This is the last bone of a robot thumb, which presses on what the hand holds. Datum: its hinge axis is X, Y points to the thumb's back and Z to the tip's end; in mm.

- Hinge: a 3 mm pin in two bushes, 4 mm outside; the ears of the link are 13.4 apart.
- A 2 mm hardened pin at Y 2.8, Z −5.3 is pushed by a bar 1.5 thick, 3.1 to one side of the middle, with up to 450 N.
- Touch sensor: 7.4 wide and 2 thick, lying from Y 0 to 2 and Z 12.2 to 27.4. Its tongue wraps the end, over a flat tilted 24° that starts at Z 29.7.
- A rubber pad covers sensor and end.
- The link behind is 16.6 wide, its back 20 behind the hinge. With the thumb open, the tip leans 29° from the link toward the pad. Let the thumb's back run on without a large gap.
- Load: 78 N on the pad at Z 25.
- Yearly need: 2,000.

The outside is a free curve and the inside mostly hollow, so I die-cast it in A380. The parting follows the edge of the heel, the deep back part that carries on the link's outline. The heel is hollowed, since a solid lump there would be heavy and cast badly.

The root is two cheeks, 12.8 mm over all and 2.4 mm thick, with an 8 mm gap for bar and spacers. The bar runs close to one cheek, which takes about 80 % of the push: 0.8 × 450/(2 × 2.4) = 75 MPa, under half of the casting's yield. The pin's bore is 1.98 mm, for a press fit, and the bushes' seats are reamed to 4.0.

The sensor lies against metal at Y 2. From Z 23.4 on this is a flat roof, which takes the load at Z 25; nearer the hinge the hollow opens behind the sensor, which rests there by only 0.4 mm on a ledge along each side. That is too little for a press on the middle of the pad, so once the sensor is glued in, the hollow behind it must be filled with epoxy up to Z 12, with the tip stood on its end and the 1.6 mm vent in its back taped. Beyond the sensor the metal ends in a nose with the 24° flat, so a pinch at the very end presses on metal through the sensor's tongue. The body is 15.2 mm wide.

CAD program (CadQuery, mm):

```python
"""Thumb tip."""

import math
import cadquery as cq

DRAFT = 1.2  # degrees, on most cast and moulded faces; some have only about half of it
THUMB_TIP_LEAN = 29
SMALL_PIN_D = 2
PIN_PRESS = 0.02
BUSH_SEAT = 4
CHEEK_IN, CHEEK_OUT = 4, 6.4
THUMB_CRANK = (6, 33)
EYE_R = 2.1
TIP_HUB, TIP_CAP, TIP_FULLNESS = 3.6, 29, 3.5
PINCH_SLANT = 24
TIP_NOSE = (27.9, 29.7)
NOSE_DROP = 1
TIP_ROOF = [(3.5, -8), (3.5, 10), (2, 12), (2, 27.7)]
THUMB_TIP_ROWS = [(-12, 7.6, 15.3), (0, 7.6, 18.6), (5, 7.6, 19.4), (8, 7.6, 17.8), (19, 7.4, 9.6), (25, 7, 5.6), (29, 6.5, 3), (31.2, 5.4, 2), (32, 3.8, 1.4)]
THUMB_HEEL = [(22, -15.5), (12.5, -9.1), (5.6, 1.3), (5.6, 6.3), (-1, 6.6)]  # edge of the tip's wide part
THUMB_HEEL_R = 4.5
THUMB_TIP_VENT = 19
THUMB_HOLLOW = [(12.9, -14), (17.7, 5), (4, 23), (2, 23.4)]
SENSOR_WIDTH = 7.4
VENT_D = 1.6
LEAN = math.tan(math.radians(DRAFT))


def polar(radius, degrees, about=(0, 0)):
    return about[0] + radius * math.cos(math.radians(degrees)), about[1] + radius * math.sin(math.radians(degrees))


THUMB_TIP_TURN = -THUMB_CRANK[1] - THUMB_TIP_LEAN
THUMB_TIP_CRANK = polar(THUMB_CRANK[0], THUMB_TIP_TURN)


def across(corners, half):
    """Extrudes an outline in y and z along x, to both sides."""
    return cq.Workplane("YZ").polyline(corners).close().extrude(half, both=True)


def section(z, half, depth, power, steps=16):
    """Half an outline across Z, from y = 0 to depth; power 2 is an ellipse, 6 nearly square."""
    lean = min(1.5 * LEAN * depth, 0.6 * half)
    turns = [k * math.pi / 400 for k in range(401)]
    rise = [abs(math.sin(t)) ** (2 / power) if 0 < k < 400 else 0 for k, t in enumerate(turns)]
    fine = [((half - lean * r) * math.copysign(abs(math.cos(t)) ** (2 / power), math.cos(t)), depth * r) for t, r in zip(turns, rise)]
    run = [0]
    for a, b in zip(fine, fine[1:]):
        run.append(run[-1] + math.dist(a, b))
    points, i = [fine[0]], 0
    for k in range(1, steps):
        s = run[-1] * k / steps
        while run[i + 1] <= s:
            i += 1
        t = (s - run[i]) / (run[i + 1] - run[i])
        points.append(tuple(a + (b - a) * t for a, b in zip(fine[i], fine[i + 1])))
    points.append(fine[-1])
    ways = [cq.Vector(-lean, way * depth, 0).normalized() * (run[-1] / steps) for way in (1, -1)]
    curve = cq.Edge.makeSpline(
        [cq.Vector(x, y, z) for x, y in points],
        tangents=ways,
        parameters=[float(k) for k in range(steps + 1)],
        scale=False,
    )
    return cq.Wire.assembleEdges([curve, cq.Edge.makeLine(cq.Vector(-half, 0, z), cq.Vector(half, 0, z))])


def even(rows, count):
    """Rows at even steps, on curves that pass through the given ones and never overshoot them."""
    steps = [math.hypot(b[0] - a[0], max(abs(v - u) for u, v in zip(a[1:3], b[1:3]))) for a, b in zip(rows, rows[1:])]
    rates = [[(v - u) / h for u, v in zip(a, b)] for a, b, h in zip(rows, rows[1:], steps)]
    slopes = [rates[0], *([2 * p * q / (p + q) if p * q > 0 else 0 for p, q in zip(a, b)] for a, b in zip(rates, rates[1:])), rates[-1]]
    out = []
    for i in range(count):
        s, k = i * sum(steps) / (count - 1), 0
        while k < len(steps) - 1 and s > steps[k]:
            s, k = s - steps[k], k + 1
        t, h = s / steps[k], steps[k]
        out.append([
            (1 + 2 * t) * (1 - t) ** 2 * a + t * (1 - t) ** 2 * h * p + t * t * (3 - 2 * t) * b + t * t * (t - 1) * h * q
            for a, b, p, q in zip(rows[k], rows[k + 1], slopes[k], slopes[k + 1])
        ])
    return out


def tip_skin(rows, fullness):
    """A smooth solid through even rows."""
    full = [(z, half, depth, min(fullness, TIP_FULLNESS) if z >= TIP_CAP else fullness) for z, half, depth in rows]
    return cq.Workplane(obj=cq.Solid.makeLoft([section(*r) for r in even(full, 18)]))


def tip_root(shoulder, foot):
    """The cheeks that carry the joint's bushes and the coupler's pin."""
    spread = math.degrees(math.acos((TIP_HUB - EYE_R) / THUMB_CRANK[0]))
    side = THUMB_TIP_TURN - spread
    widest = shoulder + 6
    drafted = (
        cq.Workplane("XZ", origin=(0, widest, 0))
        .rect(2 * (CHEEK_OUT + widest * LEAN), 2 * (10 + widest * LEAN))
        .extrude(widest + 6, taper=DRAFT)
    )
    return (
        cq.Workplane("YZ")
        .moveTo(0, TIP_HUB)
        .threePointArc(polar(TIP_HUB, 180), polar(TIP_HUB, side))
        .lineTo(*polar(EYE_R, side, THUMB_TIP_CRANK))
        .threePointArc(polar(EYE_R, -120, THUMB_TIP_CRANK), polar(EYE_R, -100, THUMB_TIP_CRANK))
        .lineTo(shoulder, foot)
        .lineTo(shoulder, 7.5)
        .lineTo(0, 7.5)
        .close()
        .extrude(8, both=True)
        .intersect(drafted)
    )


def tip_room(roof, half=CHEEK_IN):
    return (
        cq.Workplane("ZX", origin=(0, -8, 0))
        .center(6, 0)
        .rect(44, 2 * (half + 8 * LEAN))
        .extrude(30, taper=DRAFT)
        .intersect(across([(-8, roof[0][1] - 0.5), *roof, (-8, roof[-1][1] + 0.5)], 6))
    )


def thumb_tip_room():
    return (
        tip_room(TIP_ROOF)
        .union(tip_room(THUMB_HOLLOW, CHEEK_IN - 0.7))
        .union(tip_room([*THUMB_HOLLOW[:2], (13.9, 10)]))
    )


# The side view: the heel below, the slanted pinching end above
end = (0, TIP_NOSE[1])
nose_low = polar(-NOSE_DROP, PINCH_SLANT, end)
side_view = (
    across([*THUMB_HEEL, nose_low, polar(24, PINCH_SLANT, end)], 9)
    .edges(cq.selectors.NearestToPointSelector((0, *THUMB_HEEL[3])))
    .fillet(THUMB_HEEL_R)
)
nose = across([(0, TIP_NOSE[0]), end, nose_low], SENSOR_WIDTH / 2)

vent_length = 12 - 5.5
vent = (
    cq.Workplane("XY", origin=(0, 5.5, THUMB_TIP_VENT))
    .polyline([(0, 0), (VENT_D / 2, 0), (VENT_D / 2 + vent_length * LEAN * 1.5, vent_length), (0, vent_length)])
    .close()
    .revolve(360, (0, 0, 0), (0, 1, 0))
)
bush_bore = cq.Workplane("YZ").circle(BUSH_SEAT / 2).extrude(8, both=True)
pin_bore = cq.Workplane("YZ").center(*THUMB_TIP_CRANK).circle((SMALL_PIN_D - PIN_PRESS) / 2).extrude(8, both=True)

result = (
    tip_skin(THUMB_TIP_ROWS, 6)
    .intersect(side_view)
    .union(nose)
    .union(tip_root(*THUMB_HEEL[1]))
    .cut(thumb_tip_room())
    .cut(vent)
    .cut(bush_bore)
    .cut(pin_bore)
)
```
